When a robot's elbow overruns, this piece under the outer arm must meet one of two round stops on the inner arm at 157° from straight, and in a full-speed crash take 128 J while passing on no more than about 15 kN. From the elbow axis, the stops stand at radius 126 mm, 7.7° to each side of the line to the shoulder, each a Ø13 steel core in a Ø22 urethane ring; they end 1 mm under the outer arm's flat underside, and the inner arm lies 6 mm under it. The outer arm offers a pocket up to 8 mm deep, centred 123 mm from the axis toward the tool, with two M5 threads 6.5 mm to each side of its middle. We need 800 a year and spares.

The block is meant to be spoiled, so it is soft: 1050-H14 aluminium, into which the steel core ploughs. Of its 12.7 mm thickness 8 mm sits in the pocket, whose walls take the blow, and 4.7 mm stands out. The stop overlaps it by 3.7 mm. At three times a yield of about 105 MPa, the core meets 13 x 3.7 x 315 = 15 kN, so 128 J would take 8.4 mm at full width. The round core bites at full width only after its first 6.5 mm, which adds 1.4 mm: about 9.8 mm in all.

Length sets the angle. At 157° a stop's centre is 126 x sin 15.3° = 33 mm from the block's middle, and its ring reaches to 22 mm. So the block is 44 mm long. Between its end and the countersunk screw heads lie 9.9 mm of solid metal, only 0.1 mm more than the ploughing needs: in a softer plate the core can reach a screw head. H14 plate may yield at as little as 85 MPa. The core then meets 13 x 3.7 x 255 = 12.3 kN and needs 10.4 + 1.4 = 11.8 mm, so it would strike a steel head and pass on more than 15 kN. As drawn, the block misses that need in such a plate. The heads must be sunk 4 mm deeper, on M5 screws 16 mm long in place of 20, which hold as much thread. The core, 3.7 mm deep, then passes over them and stops after about 13 mm, the open holes included.

It is 20 mm wide, laser cut from plate with 3 mm corners. The two holes are drilled and countersunk in a jig, which sets the depth of the heads: flush with the face as drawn, 4 mm under it after the change.

The part in OpenSCAD (millimetres):

```openscad
// Stop block, drawn upside down: z = 0 is the face on the pocket's floor, +Z points down to the inner arm, and the origin is in the block's middle, 123 mm from the elbow axis. Y runs across the outer arm.

$fn = 96;
eps = 0.01;

clear = 5.5;
size = [20, 44, 3];
thick = 12.7;
screws = [[0, 6.5], [0, -6.5]];
sunk_head = 2.24;


module sink(d, deep) {
    translate([0, 0, -deep - eps])
        cylinder(d = d, h = deep + 2 * eps);
}

module countersunk(m, deep) {
    high = (sunk_head * m - clear) / 2;
    sink(clear, deep);
    translate([0, 0, -high])
        cylinder(r1 = clear / 2, r2 = sunk_head * m / 2 + eps, h = high + eps);
}

// A rounded rectangle (long, wide, corner).
module slab(size, high) {
    linear_extrude(high)
        offset(r = size[2])
            square([size[0] - 2 * size[2], size[1] - 2 * size[2]], center = true);
}


difference() {
    slab(size, thick);
    for (p = screws)
        translate([p[0], p[1], thick])
            countersunk(5, thick);
}
```
